This cover closes the belt room on one side of a robot's forearm. Points are (along, up) from the wrist's pivot, forward positive; depth is from the forearm's milled rim.

- Rim corners, each with its radius as third number: (-439,-49,12) (-346,-47,70) (-258,-7,150) (-135,-12,300) (-18,-54,70) (52,-50,24) (53,53,26) (-15,57,200) (-120,77,900) (-375,101,900) (-463,101,16).
- M4 threads in the rim's bosses: (-374,93) (-241,81) (-104,66.5) (39,40) (37,-39) (-97,-17.5) (-236,-1) (-370,-38) (-435,-20) (-451,53).
- A rubber gasket, 0.8 when squeezed, lies between.
- Pulley and shaft reach 15.5 out.
- The forearm enters gaps between clamps: at most 40 out, with nothing to catch.
- IP65, hot spatter, knocks. 400 a year.

Hot spatter and knocks rule out plastic, and a tray of this outline can't be folded from sheet. At 400 a year a pressure die wouldn't pay, so I sand cast it in A356, rim down.

The cover stands 24 out from the forearm's rim. With a 4 mm crown, that leaves 4.5 over the shaft's end. The outer edge is bevelled in two steps, so that it slides off a clamp.

The casting carries 3.3 mm of stock at the rim, and one facing cut gives the gasket a flat seat. Ten bosses inside, which widen toward the crown, carry the screws' clamp force straight to the rim. The heads sit in Ø12 seats, 13 deep, and nine of them so lie well below the surface. The tenth, at (-451,53), is only 4.3 from the rear edge: in such a seat its head would stand 0.6 out of the bevel, where a clamp can catch it. So its seat is Ø8 and 17 deep, and its head lies 0.4 inside the end wall. A sand casting can vary by more than that, so the drilling jig stops against the end wall beside this screw. It is an M4x16, where the others are M4x20; each reaches 9 into the forearm. The seat still opens the end wall, in a slit about 2 wide and up to 6 high. Spatter can reach the head there, but boss and gasket keep it out of the belt room. About 10 mm of metal is left under each head, and 6 under the tenth, so the pull doesn't bend the thin wall.

The part in CadQuery (millimetres):

```python
"""Far cover. x runs forward, y outward and z up; the wrist's pivot is at x = 720, z = 0, and the forearm's rim at y = 80."""

import math
import cadquery as cq

STOCK = 2.5  # on machined faces of castings
GASKET_GAP = 0.8
CLEAR = 4.5  # ISO 273


def polar(r, angle, u=0, v=0):
    return u + r * math.cos(math.radians(angle)), v + r * math.sin(math.radians(angle))


def arcs(corners, inset=0):
    """An anticlockwise outline as (start, end, centre, radius, sweep) for each corner, with straight lines between.
    A corner is (u, v, fillet radius)."""
    lines = []
    for k, a in enumerate(corners):
        b = corners[(k + 1) % len(corners)]
        heading = math.atan2(b[1] - a[1], b[0] - a[0])
        left = (-math.sin(heading), math.cos(heading))
        lines.append((heading, left, left[0] * a[0] + left[1] * a[1] + inset))
    out = []
    for k, corner in enumerate(corners):
        (h0, n0, c0), (h1, n1, c1) = lines[k - 1], lines[k]
        sweep = (h1 - h0 + math.pi) % math.tau - math.pi
        r = math.copysign(corner[2], sweep) - inset
        det = n0[0] * n1[1] - n0[1] * n1[0]
        centre = (((c0 + r) * n1[1] - (c1 + r) * n0[1]) / det, ((c1 + r) * n0[0] - (c0 + r) * n1[0]) / det)
        out.append((*[(centre[0] - r * n[0], centre[1] - r * n[1]) for n in (n0, n1)], centre, r, sweep))
    return out


def outline(corners, level=0, inset=0):
    bends = arcs(corners, inset)
    wire = cq.Workplane("XZ", origin=(0, level, 0)).moveTo(*bends[0][0])
    for k, (a, b, centre, r, sweep) in enumerate(bends):
        if k:
            wire = wire.lineTo(*a)
        mid = polar(abs(r), math.degrees(math.atan2(a[1] - centre[1], a[0] - centre[0]) + sweep / 2), *centre)
        wire = wire.threePointArc(mid, b)
    return wire.close().val()


def tapered(corners, *levels):
    """The outline, drawn through (level, inset) pairs: draft and bevels."""
    return cq.Workplane(obj=cq.Solid.makeLoft([outline(corners, level, inset) for level, inset in levels], True))


def drilled(spots, d, a, b):
    """Cylinders along y from a to b."""
    return cq.Workplane("XZ", origin=(0, a, 0)).pushPoints(spots).circle(d / 2).extrude(a - b)


FORE_HALF = 80
COVER_OUT = 104
FORE_SIDE = [(281, -49, 12), (374, -47, 70), (462, -7, 150), (585, -12, 300), (702, -54, 70), (772, -50, 24), (773, 53, 26), (705, 57, 200), (600, 77, 900), (345, 101, 900), (257, 101, 16)]
FORE_COVER_SPOTS = [(346, 93), (479, 81), (616, 66.5), (759, 40), (757, -39), (623, -17.5), (484, -1), (350, -38), (285, -20), (269, 53)]
FORE_COVER_SEAT = FORE_HALF + 11
REAR_COVER_SEAT = FORE_HALF + 7  # sits deeper, to keep its head inside the end wall

skin = tapered(FORE_SIDE, (FORE_HALF - STOCK, -0.1), (COVER_OUT - 11, 0.4), (COVER_OUT - 2, 6), (COVER_OUT, 10.5))

# the room inside, less the screws' bosses
rim = FORE_HALF - STOCK
room = tapered(FORE_SIDE, (rim - 2, 4), (COVER_OUT - 12, 4.6), (COVER_OUT - 4, 9.5)).faces(">Y").edges().fillet(4)
for u, v in FORE_COVER_SPOTS:
    room = room.cut(cq.Workplane(obj=cq.Solid.makeCone(7.5, 10, 29, cq.Vector(u, rim - 3, v), cq.Vector(0, 1, 0))))

cover = skin.cut(room)

# rim
cover = cover.cut(cq.Workplane("XY").box(530, STOCK + GASKET_GAP, 166, centered=False).translate((250, rim, -60)))

# seats of M4 heads, and holes for M4
for spots, seat, d in ((FORE_COVER_SPOTS[:-1], FORE_COVER_SEAT, 12), (FORE_COVER_SPOTS[-1:], REAR_COVER_SEAT, 8)):
    cover = cover.cut(drilled(spots, d, seat, COVER_OUT)).cut(drilled(spots, CLEAR, FORE_HALF, seat))

result = cover
```
